Water from a wall tap has to be carried up and over to the sink by this part, which swings with a turned spigot at its foot. With the pipe's centre as height datum and the swivel axis as the other, the spigot has a 20 mm shoulder at 37 mm and above it a neck 18.05 mm across and 8 mm long; a nut with a 20.4 mm hole must slide on over the foot, and the outlet end receives a threaded nipple with a neck 18.25 mm across and 4.5 mm long, whose aerator adds 19.5 mm. The aerator's mouth belongs 136 to 183 mm out and at least 90 mm up, nothing may stand above 220 mm, and someone may hang 100 N on the end; cold water at up to 5 bar, bright chrome, 50,000 a year.

A bent tube gives reach with little mass, and one 20 mm across passes the nut. It is ductile C260 brass with a 0.9 mm wall, mandrel bent, stress relieved, brazed to its end pieces, then polished and chromed.

The riser is straight to 103 mm. Then comes a 79 mm radius, nearly four diameters, which bends without wrinkling, through 155 degrees, and 11 mm straight. That puts the aerator's mouth 163.5 mm out and 109 mm up, with the top at 192 mm. The hung load gives 100 x 163.5 / 247 = 66 MPa in the riser.

The foot keeps its 18.2 mm bore, which leaves a brazing gap of 0.075 mm round the spigot. Bending leaves the other end slightly oval, so the tip is reamed to 18.4 mm for 5 mm, for the same gap round the nipple. For bending, the tip needs a longer straight end for the clamp, trimmed off afterwards.

The part in FreeCAD (millimetres):

```python
"""Spout."""

import FreeCAD as App
import Part
from FreeCAD import Vector

TUBE_D, BEND_START, BEND_R, BEND_ANGLE, TIP_L = 20, 103, 79, 155, 11
TUBE_WALL, TUBE_FOOT = 0.9, 37
TIP_BORE = 18.4
TIP_BORE_L = 5
TUBE_TIP = App.Placement(
    Vector(BEND_R, 0, BEND_START), App.Rotation(Vector(0, 1, 0), BEND_ANGLE)
) * App.Placement(Vector(-BEND_R, 0, TIP_L), App.Rotation())  # z runs out of the tube
INTO_TUBE = TUBE_TIP.Rotation.multVec(Vector(0, 0, -1))


def spout_rod(radius):
    foot = Part.makeCylinder(radius, BEND_START - TUBE_FOOT, Vector(0, 0, TUBE_FOOT))
    circle = Part.Circle(Vector(0, 0, BEND_START), Vector(0, 0, 1), radius)
    disc = Part.Face(Part.Wire(circle.toShape()))
    bend = disc.revolve(Vector(BEND_R, 0, BEND_START), Vector(0, 1, 0), BEND_ANGLE)
    tip = Part.makeCylinder(radius, TIP_L, TUBE_TIP.Base, INTO_TUBE)
    return foot.fuse(bend).fuse(tip)


spout = spout_rod(TUBE_D / 2).cut(spout_rod(TUBE_D / 2 - TUBE_WALL))
tip_bore = Part.makeCylinder(TIP_BORE / 2, TIP_BORE_L, TUBE_TIP.Base, INTO_TUBE)

result = spout.cut(tip_bore)
Part.show(result)
```
